A floor plate closes the moulded cover of a steriliser's spring-balanced lid and ties it to the lifting arm, passing on a hand's 60 N. In mm from the lid's axis (x right, y rearward), the cover's inside spans x -219 to 311 and y -217 to 277 (281 between x -120.5 and 212.5), less finger recesses outside those x and ahead of y -117, rounded 72 inside; its M4 bosses, which scatter with shrinkage, are at (-86,-201), (142,-201), (-139,-106), (231,-106), (-207,-30), (299,-30), (-207,210), (299,210) and (142,264). The arm's feet stand at (±90,-174) and (±90,170), its 3 mm cheeks pass at x ±72 behind y 205, and the lid's 248 mm dome comes through; below, a 45 N catch is screwed at (±29,-194) and a switch block at (-191,223), with a 4 mm peg at (-191,268), while a 16 mm conduit passes at (249,254) in a grommet that snaps into a 25 mm hole; 1,500 a year, wiped with ethanol.

Everything this plate joins lies in one plane, so it stays flat: 3 mm aluminium 5052, laser-cut and powder-coated, without a bend. It weighs about 1.5 kg. Steel of the same thickness would weigh about 4.5 kg, and the lid's springs would have to balance the difference.

The edge keeps 0.5 mm from the cover's walls and goes round the two finger recesses.

The nine holes for the cover's screws are 5.5 mm for M4. That gives 0.75 mm of play each way for the scatter of the moulded bosses, and an 8 mm screw head still covers the hole.

The middle opening is 260 mm across, 6 mm clear of the dome all round. Slots 5 mm wide let the arm's cheeks through with 1 mm on each side.

Four 4 mm holes take pressed-in studs for the arm's feet. Catch and switch block have 2.3 mm pilot holes, because 3 mm of metal holds a tapping screw without a nut.

The model, in OpenSCAD:

```openscad
// Liner.

$fn = 96;

CENTRE_X = 46;
SMALL_PILOT = 2.3;
CAP_R = 70;
PEG_D = 4;
STRIKE_Y = -200;
CONDUIT_X = 249;
CONDUIT_D = 25;
LINER_T = 3;
ARM_T = 3;
ARM_X = 73.5;
ARM_STUDS = [for (y = [-174, 170], x = [-90, 90]) [x, y]];
COVER_W = 536;
COVER_FRONT = -216;
COVER_REAR = 280;
COVER_WALL = 3;
BAND_W = 339;
BAND_OUT = 4;
GRIP_X = 170;
GRIP_Y = -119;
LINER_HOLE_R = 130;
LINER_CLEAR = 5.5;  // under the screws' heads, room for the scatter of the cover's shrinkage
LINER_SCREWS = [for (p = [[-132, -201], [96, -201], [-185, -106], [185, -106], [-253, -30],
                          [253, -30], [-253, 210], [253, 210], [96, 264]])
                [CENTRE_X + p[0], p[1]]];
CATCH_PITCH = 58;
CATCH_EAR_Y = STRIKE_Y + 6;
BLOCK_X = -191;
BLOCK_Y = 229;
BLOCK_L = 48;
CONDUIT_Y = 254;

CATCH_SCREWS = [for (s = [-1, 1]) [s * CATCH_PITCH / 2, CATCH_EAR_Y]];
BLOCK_SCREW = [BLOCK_X, BLOCK_Y - 6];

gap = COVER_WALL + 0.5;
front = COVER_FRONT - BAND_OUT + gap;
rear = COVER_REAR - gap;
grip_grow = GRIP_X - BAND_W / 2 + gap;
front_r = 1;
eps = 0.01;

module holes(d, points) {
    for (p = points) translate(p) circle(d = d);
}

module panel_shape(width, height, radius, centre = [0, 0]) {
    translate(centre)
        offset(r = radius)
            square([width - 2 * radius, height - 2 * radius], center = true);
}

// The two finger recesses in plan; they run out past the cover's corners.
module grip_shapes(grow) {
    x = GRIP_X - grow;
    y = GRIP_Y + grow;
    far = 120 + 2 * grow;
    r = CAP_R + grow;
    translate([CENTRE_X, 0])
        for (s = [0, 1]) mirror([s, 0])
            hull() {
                translate([x + r, y - r]) circle(r, $fn = 360);
                translate([x, y - far]) square([far, far - r]);
                translate([x + r, y - far]) square([far - r, far]);
            }
}

// Rounds the front corners beside the finger recesses.
module front_corners(radius) {
    translate([CENTRE_X, front])
        for (s = [0, 1]) mirror([s, 0])
            translate([GRIP_X - grip_grow, 0])
                difference() {
                    translate([-radius, -eps]) square(radius + eps);
                    translate([-radius, radius]) circle(radius);
                }
}

module liner() {
    linear_extrude(LINER_T)
        difference() {
            union() {
                panel_shape(COVER_W - 2 * gap, rear - front, 3, [CENTRE_X, (front + rear) / 2]);
                panel_shape(BAND_W - 2 * gap, 20, 1, [CENTRE_X, rear + BAND_OUT - 10]);
            }
            grip_shapes(grip_grow);
            circle(LINER_HOLE_R, $fn = 360);
            for (side = [-1, 1])
                panel_shape(ARM_T + 2, 100, 1, [side * (ARM_X - ARM_T / 2), 253]);
            front_corners(front_r);
            holes(LINER_CLEAR, LINER_SCREWS);
            holes(4, ARM_STUDS);
            holes(SMALL_PILOT, concat(CATCH_SCREWS, [BLOCK_SCREW]));
            holes(PEG_D + 0.4, [[BLOCK_X, BLOCK_Y + BLOCK_L - 9]]);
            holes(CONDUIT_D, [[CONDUIT_X, CONDUIT_Y]]);
        }
}

liner();
```
